Two inner uprights help a fork's thin back wall to carry prying; design one, for 600 a year. Measure ahead from the foot of the wall's rear face, and up from the ground. The wall's front face leans 20° forward, from 5 mm ahead at 100 mm up to 146 mm ahead at 486 mm up. At its foot the 5 mm sheet bends forward, with a 10 mm inside radius, into a flange that ends 80 mm ahead. The flange lies on a tine beam that is 100 mm high, has its front wall at 108 mm and has 12 mm corners. At the top, a plate's underside is at 486 mm, and a flange from 231 to 236 mm ahead ends at 478 mm. Tine sleeves of 45 mm diameter leave the beam's front 97.5 mm to each side of the piece. It carries 1.9 kNm in its plane at the beam, less higher up, and is welded by hand.

An 8 mm S355 plate on edge takes the moment, and the sleeves leave room for one midway between them. It is laser-cut, so its many steps cost little.

- The foot is a saddle. It stands on the flange, steps down 5 mm onto the beam's top, and runs 88 mm down the front wall, so the weld grips two faces of the beam.
- At the level of the flange it is 125 mm deep, which gives 1.9 kNm / 20,800 mm³ = 91 MPa before local peaks.
- The inner corner has the beam's 12 mm radius. The rear corner is cut off 20 mm high, to clear the sheet's bend.
- The front edge stands 12 mm ahead of the beam low down and 40 mm at the beam's top, and ends flush with the rail's front.
- The top is notched to meet both the return flange's end and the plate behind it.

The model, in CadQuery:

```python
"""Stiffener, drawn flat: x is measured ahead and y up, from the brief's datum."""

import cadquery as cq
from math import cos, radians, tan

SHEET = 5
PLATE = 8
BEAM = 80
BEAM_R = 12
TINE_BEAM_H = 100
BEAM_Y = 28  # rear face of the tine beam
LEAN, BEND_R = 20, 10
TOP, RAIL_FRONT = 558, 236
RAIL_H = 80  # return flange, closed to a box by the rail plate
FOOT = 80  # bottom flange, lying on the tine beam
RAIL_LAND = 8  # the return flange passes the rail plate by this
KNEE, TOE = 40, 12  # the stiffener passes the tine beam's front by this, at its top and low down
BEAM_FRONT = BEAM_Y + BEAM
RAIL_LOW = TOP - RAIL_H
RAIL_PLATE_Z = RAIL_LOW + RAIL_LAND


def back_y(z, depth=0):
    """How far ahead the backplate's rear face is at a height, or a plane at a depth in front of it."""
    return (z - TINE_BEAM_H) * tan(radians(LEAN)) + depth / cos(radians(LEAN))


foot = TINE_BEAM_H + SHEET
snipe = foot + 2 * BEND_R  # clears the bottom bend
stiffener = (
    cq.Workplane("XY")
    .moveTo(back_y(snipe, SHEET), snipe)
    .lineTo(back_y(snipe, SHEET) + BEND_R, foot)
    .lineTo(FOOT, foot)
    .lineTo(FOOT + SHEET, TINE_BEAM_H)
    .lineTo(BEAM_FRONT - BEAM_R, TINE_BEAM_H)
    .tangentArcPoint((BEAM_FRONT, TINE_BEAM_H - BEAM_R), relative=False)
    .lineTo(BEAM_FRONT, BEAM_R)
    .lineTo(BEAM_FRONT + TOE, BEAM_R)
    .lineTo(BEAM_FRONT + KNEE, TINE_BEAM_H)
    .lineTo(RAIL_FRONT, RAIL_LOW)
    .lineTo(RAIL_FRONT - SHEET, RAIL_LOW)
    .lineTo(RAIL_FRONT - SHEET - RAIL_LAND, RAIL_PLATE_Z)
    .lineTo(back_y(RAIL_PLATE_Z, SHEET), RAIL_PLATE_Z)
    .close()
    .extrude(PLATE / 2, both=True)
)

result = stiffener
```
